- Top half of the X-shaped airframe of a 600 g camera quadcopter. It covers the electronics and stiffens four arms.
- Datum: centre of the craft in the seam plane, z up, arms at 45 degrees.
- Lower shell: 106 mm across the waist; arms 25 wide at 136 along, where a separate pod cover takes over (underside at z = 10.3 there, rising outward). Its lip is 0.5 thick and 1 high, 0.65 inside the outline.
- Tapping screws, 2 x 8, rise from z = -1.5 at 73 along each arm and at (±47, ±21).
- At 141.5 along each arm a 4.3 stud, top at z = -5.2, takes a screw from above. A light board round it tops out at z = -6.2.
- A triangular light window lies at 115 along each arm, underside at z = 10.2. It is 0.1 smaller all round than an 18 x 6.5 triangle with its corners rounded to 1.2.
- Wires fill the waist up to z = 19, and an aerial stands at (23, -24) up to z = 24.2. Propellers sweep 115 round (±126, ±126); stay below z = 26 there.
- Each rotor lifts up to 2.5 N, 178 from the centre.
- Outdoors, dry. 100,000 a year.

The shell must close four arms into stiff hollow beams, so I make it in one piece. Injection-moulded ABS, painted, suits the volume and holds screws well. The wall is 1.2 mm.

At the seam a rebate leaves a 0.5 skin outside the lower shell's lip. Eight bosses, 4.5 across at the tip, hang down to the seam for the screws from below.

At the neck, lift bends the arm with 2.5 x (178 - 136) = 105 N mm just where this shell ends. A 6.6 tube therefore reaches past the end and down over the stud, with a sloping web behind it. Its screw closes the arm beyond the break.

Each window rests on a ledge about 0.9 wide, which leaves the light path open. Thirty-two vents, 1.2 wide, have drafted cheeks and leaning backs so that they draw straight up without slides.

The part in build123d (millimetres):

```python
"""Upper shell."""

import math
from bisect import bisect
from functools import cache
from itertools import accumulate
from build123d import *

ROTOR = 126  # rotor axes, in x and y
REACH = ROTOR * math.sqrt(2)
ARMS = (225, 315, 45, 135)  # front right, front left, rear left, rear right
WALL = 1.2
LAP = 0.5
LAP_HEIGHT = 1
PILOT, CLEAR, BOSS, WELL, WELL_TUBE, WELL_FLOOR = 1.7, 2.2, 4.5, 4.4, 6.6, 1.5
HULL = [
    (37.5, 37.5, 19.5, 19.5, 29, 22, 22, -30),
    (50, 29.5, 36, 9.5, 27.5, 42, 12, -29.5),
    (66, 24, 58, 5.5, 23.5, 62, 5.5, -27),
    (84, 19.5, 81, 4, 19, 83, 3.5, -24),
    (102, 16, 101, 3.5, 15.5, 102, 3, -21),
    (120, 13.5, 120, 2.5, 12.5, 120, 3, -17.5),
    (136, 12.5, 136, 2, 11.5, 136, 3, -15),
    (146, 13, 146, 2, 14, 146, 4, -14.5),
    (156, 16, 156, 3, 20, 156, 6.5, -14.5),
    (167, 19.5, 167, 5, 24.5, 167, 9, -14.5),
    (REACH, 21, REACH, 6, 26, REACH, 10, -14.5),
]
NECK_ROW = 6  # where the upper shell ends and the pod cap begins
NECK, POD_R, CROWN = HULL[NECK_ROW][0], HULL[-1][1], HULL[0][4]
SHELL_VENTS = [(73 + 3.2 * k, 17.4 - 0.8 * k) for k in range(4)]
SHELL_VENT_SILL = 4.5
WINDOW_AT, WINDOW_LONG, WINDOW_WIDE, WINDOW_Z = 115, 6.5, 18, 10.2  # the triangle on each arm, before its corners are rounded
DIMPLE_AT, DIMPLE_D, DIMPLE_Z = 128.5, 2.4, 11.1
TIE_AT, TIE_SPIGOT, TIE_Z, TIE_TOP, TIE_WEB = 141.5, 4.3, -5.2, 10.1, 122  # the screw that ties the shells at the neck
WAIST_SCREWS = [(x, y) for x in (-47, 47) for y in (-21, 21)]
PAD_AT = 73
LENS_TOP = -7
LIGHT_BOARD = (62, 9, 0.8)


def tan(degrees):
    return math.tan(math.radians(degrees))


def block(x0, x1, y0, y1, z0, z1):
    return Solid.make_box(abs(x1 - x0), abs(y1 - y0), abs(z1 - z0), Plane((min(x0, x1), min(y0, y1), min(z0, z1))))


def pin(at, z0, z1, d):
    return Solid.make_cylinder(d / 2, abs(z1 - z0), Plane((*at, min(z0, z1))))


def post(at, root, tip, d, draft=0.6):
    """A boss or core pin along z, d across at its tip and wider toward its root."""
    return Solid.make_cone(d / 2 + abs(tip - root) * tan(draft), d / 2, abs(tip - root), Plane((*at, root), z_dir=(0, 0, tip - root)))


def pilot(at, mouth, end):
    """The drafted hole for a tapping screw."""
    return post(at, mouth, end, PILOT - 2 * abs(end - mouth) * tan(0.6))


def rib(a, b, root, tip, thick=0.9, draft=0.6):
    """A drafted wall from a to b."""
    run = Vector(*b) - Vector(*a)
    side, foot = Vector(-run.Y, run.X).normalized(), thick / 2 + abs(tip - root) * tan(draft)
    corners = [Vector(*a, z) + side * w for w, z in ((-foot, root), (foot, root), (thick / 2, tip), (-thick / 2, tip))]
    return Solid.extrude(Face(Wire.make_polygon(corners)), run)


def on_arms(shapes, along=0.0):
    """Features of one arm, repeated on all four."""
    return [s.moved(Rot(0, 0, a) * Pos(along, 0)) for a in ARMS for s in shapes]


def both_sides(shapes):
    return [*shapes, *(s.mirror(Plane.XZ) for s in shapes)]


def between(rows, knots, u):
    """The row at u on a smooth curve through the given rows."""
    def slope(k):
        pairs = [(j, knots[j + 1] - knots[j]) for j in (k - 1, k) if 0 <= j < len(rows) - 1]
        return [sum((rows[j + 1][i] - rows[j][i]) / h ** 2 for j, h in pairs) / sum(1 / h for _, h in pairs) for i in range(len(rows[0]))]
    k = min(max(bisect(knots, u) - 1, 0), len(rows) - 2)
    h = knots[k + 1] - knots[k]
    t = (u - knots[k]) / h
    return [(1 + 2 * t) * (1 - t) ** 2 * a + t * (1 - t) ** 2 * h * p + t * t * (3 - 2 * t) * b + t * t * (t - 1) * h * q
            for a, b, p, q in zip(rows[k], rows[k + 1], slope(k), slope(k + 1))]


def steps(first, last, count):
    return [first + (last - first) * k / count for k in range(count + 1)]


def swapped(r):
    return r[1], r[0], r[3], r[2], r[4], r[6], r[5], r[7]


BEYOND = tuple(2 * REACH - v if i in (0, 2, 5) else v for i, v in enumerate(HULL[-2]))
FLANK = [*map(swapped, [BEYOND, *HULL[:0:-1]]), *HULL, BEYOND]
RUN = [0, *accumulate(math.dist(a[:2], b[:2]) for a, b in zip(FLANK, FLANK[1:]))]
RUN = [u - RUN[-1] / 2 for u in RUN]
AT_NECK, AT_ROTOR = RUN[len(HULL) + NECK_ROW], RUN[-2]


def seam_point(u, inset):
    here, before, after = (Vector(*between(FLANK, RUN, u + du)[:2]) for du in (0, -0.05, 0.05))
    way = (after - before).normalized() if abs(abs(u) - AT_NECK) > 1e-6 and abs(abs(u) - AT_ROTOR) > 1e-6 else Vector(1, 0) if u > 0 else Vector(0, -1)
    return here + Vector(way.Y, -way.X) * inset


def flank_section(u, side, inset):
    """From the seam up to the ridge (side 1) or down to the keel (side -1), leaning in for draft."""
    row = between(FLANK, RUN, u)
    x, y, z = row[2:5] if side > 0 else row[5:8]
    climb = (between(FLANK, RUN, u + 0.5)[4 if side > 0 else 7] - between(FLANK, RUN, u - 0.5)[4 if side > 0 else 7])
    start, high = seam_point(u, inset), Vector(0, 0, z - side * inset * math.hypot(1, climb))
    run = Vector(x, y) - start
    full, crease = (0.53, 0.11) if side > 0 else (0.64, 0.02)
    return Edge.make_bezier(start, start + run * 0.02 + high * full, start + run * 0.42 + high * (1 - crease), start + run + high)


def edge_near(face, point):
    return min(face.edges(), key=lambda e: (e.position_at(0.5) - point).length)


def flank(first, last, count, side, inset):
    """A flank through its sections, with its edges: seam, ridge, first and last section."""
    grid = [[curve.geom_adaptor().Value(v).Coord() for v in steps(0, 1, 8)] for curve in (flank_section(u, side, inset) for u in steps(first, last, count))]
    face = Face.make_surface_from_array_of_points(grid, tol=0.03, min_deg=3, max_deg=3)
    return face, *(edge_near(face, Vector(grid[i][j])) for i, j in ((count // 2, 0), (count // 2, -1), (0, 4), (-1, 4)))


def arm_end(section, round_end):
    """The faces that close an arm, square or round the rotor, and their edge in the seam."""
    other, ends = section.mirror(Plane.XZ), sorted((section @ 0, section @ 1), key=lambda p: abs(p.Z))
    foot, across = (Edge.make_line(p, (p.X, -p.Y, p.Z)) for p in ends)
    if not round_end:
        return [Face(Wire([section, across, other, foot]))], foot
    foot, top = (Edge.make_three_point_arc(p, (REACH + p.Y, 0, p.Z), (p.X, -p.Y, p.Z)) for p in ends)
    return [Face.revolve(other, 180, Axis((REACH, 0, 0), (0, 0, 1))), Face(Wire([across, top]))], foot


def sewn(faces):
    return Solid(Shell(faces)).fix()


@cache
def hull(side, inset=0.0):
    """The X-shaped body above or below the seam: four flanks, a strip along each arm and a flat middle."""
    face, seam, ridge, _, section = flank(0, AT_NECK if side > 0 else AT_ROTOR, 24 if side > 0 else 36, side, inset)
    closing, foot = arm_end(section, side < 0)
    strip = Face.make_surface_from_curves(ridge, ridge.mirror(Plane.XZ))
    middle = Face(Wire.make_polygon([min(ridge @ 0, ridge @ 1, key=lambda p: p.X).rotate(Axis.Z, a) for a in sorted(ARMS)]))
    turned = lambda shapes: [s.rotate(Axis.Z, a) for a in ARMS for s in shapes]
    return sewn([*turned([*both_sides([face]), strip, *closing]), middle, Face(Wire(turned([*both_sides([seam]), foot])))])


@cache
def plan(inset):
    """The outline of the airframe in the seam."""
    side = Edge.make_spline([seam_point(u, inset) for u in steps(-AT_ROTOR, AT_ROTOR, 44)])
    nose = Edge.make_three_point_arc(side @ 1, (REACH + POD_R - inset, 0), (REACH, inset - POD_R))
    return Face(Wire([e.rotate(Axis.Z, a) for a in ARMS for e in (side, nose)]))


def notch(at, heading, sill, wide, radius, reach=9.0, high=22.0):
    """A window or vent that steel forms from above: open toward heading, with a rounded sill, drafted cheeks and a leaning back."""
    lean = high * tan(2.5)
    outline = Face(Wire.make_polygon([(0, -wide / 2, 0), (0, wide / 2, 0), (0, wide / 2 + lean, high), (0, -wide / 2 - lean, high)]))
    outline = outline.fillet_2d(radius, outline.vertices().group_by(Axis.Z)[0])
    steel = Solid.extrude(outline.moved(Pos(-2, 0)), (reach + 2, 0, 0)).split(Plane((0, 0, 6), z_dir=(1, 0, tan(4))))
    return steel.moved(Location((*at, sill), (0, 0, heading)))


def triangle(grow, z):
    """The outline of the arm window."""
    corners = Face(Wire.make_polygon([(WINDOW_AT, -WINDOW_WIDE / 2, z), (WINDOW_AT + WINDOW_LONG, 0, z), (WINDOW_AT, WINDOW_WIDE / 2, z)]))
    outline = corners.fillet_2d(1.2, corners.vertices()).outer_wire()
    return Face(outline.offset_2d(grow) if grow else outline)


def well(at, mouth, seat):
    """A screw's well, and the hole through its floor."""
    inward = math.copysign(1, seat - mouth)
    return [post(at, mouth, seat, WELL), pin(at, seat - inward, seat + 4 * inward, CLEAR)]


def shell_vents():
    return on_arms(both_sides([notch(at, 110, SHELL_VENT_SILL, 1.2, 0.5, 7) for at in SHELL_VENTS]))


def window_pocket(grow, z):
    return Solid.extrude(triangle(grow, z), (0, 0, 10))


tie, tie_foot = (TIE_AT, 0), LENS_TOP + LIGHT_BOARD[2] + 0.1
with BuildPart() as room:
    add(hull(1, WALL))
    extrude(plan(LAP), LAP_HEIGHT + 0.2, dir=(0, 0, 1))  # rebate for the lower shell's lip
    add(on_arms([post((PAD_AT, 0), CROWN, 0, BOSS), rib((PAD_AT, -22), (PAD_AT, 22), CROWN, 15.5), window_pocket(1, WINDOW_Z - 1)]), mode=Mode.SUBTRACT)
    add(on_arms([rib((x, -20), (x, 20), z + 8, z) for x, z in ((98, 11), (127, 6))]), mode=Mode.SUBTRACT)
    add([post(at, CROWN, 0, BOSS) for at in WAIST_SCREWS], mode=Mode.SUBTRACT)
with BuildPart() as neck:  # under the pod cap, a braced well reaches down to the lower shell
    add([block(DIMPLE_AT - 1.5, NECK, -2.5, 2.5, 8.8, 10.7), block(NECK - 1, TIE_AT, -2.5, 2.5, 8.8, TIE_TOP), post(tie, TIE_TOP, tie_foot, WELL_TUBE)])
    with BuildSketch(Plane.XZ):
        Polygon((TIE_WEB, 12), (TIE_WEB, 9), (TIE_AT - 5, TIE_Z + 1), (TIE_AT, TIE_Z + 1), (TIE_AT, 9), (NECK - 1, 9), (NECK - 1, 10.6), (DIMPLE_AT, 10.9), align=None)
    add(extrude(amount=1, both=True, mode=Mode.PRIVATE) & rib((TIE_WEB - 1, 0), tie, 12.5, TIE_Z))
    add([*well(tie, TIE_TOP + 0.1, TIE_Z + WELL_FLOOR), pin(tie, tie_foot, TIE_Z, TIE_SPIGOT + 0.3), post(tie, tie_foot, tie_foot + 0.3, TIE_SPIGOT + 0.3, 40)], mode=Mode.SUBTRACT)
with BuildPart() as shell:
    add(hull(1))
    add(room.part, mode=Mode.SUBTRACT)
    add(on_arms([neck.part]))
    add([*shell_vents(), *on_arms([window_pocket(0, WINDOW_Z), window_pocket(-0.9, WINDOW_Z - 2), pin((DIMPLE_AT, 0), DIMPLE_Z, CROWN, DIMPLE_D)])], mode=Mode.SUBTRACT)  # each window lies on a ledge
    add([*on_arms([pilot((PAD_AT, 0), 0, 18)]), *(pilot(at, 0, 16) for at in WAIST_SCREWS)], mode=Mode.SUBTRACT)

result = shell.part
```
